A side ram lifts a forklift's inner mast by a 20 mm lug that sticks out behind the mast channel. This gusset stiffens that lug from above.

- Datum: the channel's rear face and the lug's top face. The two are square to each other, with a weld in their corner.
- The ram pushes up 40 mm behind the channel, with up to 8.9 kN.
- The channel's flange is 40 mm wide. The ram's axis lies 11 mm outside the flange's outer edge, and a 30 mm washer sits on the lug there.
- As the mast rises, everything on the lug must pass a fixed cross tie whose face is 85 mm behind the channel.
- The load comes on with every high lift.
- 300 a year, two per truck.

The ram's 8.9 kN at 40 mm makes 356 Nm. If only the lug's 20 mm edge held it, across the 40 mm flange, the joint would see about 133 MPa at every high lift. The gusset spreads the same moment over 130 mm of channel height, where a 15 mm plate sees only about 8 MPa.

It is a laser-cut S355 triangle with blunt tips, 60 mm deep and 140 mm high. The tips are 15 mm high at the rear and 12 mm wide at the top, so that the welds have something to end on. The inner corner is cut off by 10 mm, which clears the weld already there.

At 60 mm deep it reaches 20 mm past the ram's axis and still passes the cross tie with 25 mm to spare. Its 15 mm thickness fits on the flange beside the ram's washer.

The part in OpenSCAD (millimetres):

```openscad
// Lug gusset, drawn in the truck's coordinates: x runs forward and y up, z is the plate's thickness.
//
// The channel's rear face lies at x = 825 and the lug's top face at y = 1560.

$fn = 96;

BEAM = 120;
BEAM_Y = 700;
MAST_Y = BEAM_Y + BEAM;
STAGGER = 5;  // the inner mast stands ahead of the outer one, so that its foot runs clear of the cross beam and its welds
INNER_Y = MAST_Y + STAGGER;
BAR_T = 20;
LIFT_LUG_Z = 1540;
SIDE_RAM_Y = 785;
GUSSET_T = 15;
GUSSET_H = 140;

low = LIFT_LUG_Z + BAR_T;
rear = SIDE_RAM_Y - 20;

linear_extrude(GUSSET_T)
    polygon([
        [rear, low],
        [INNER_Y - 10, low],
        [INNER_Y, low + 10],
        [INNER_Y, low + GUSSET_H],
        [INNER_Y - 12, low + GUSSET_H],
        [rear, low + 15]
    ]);
```
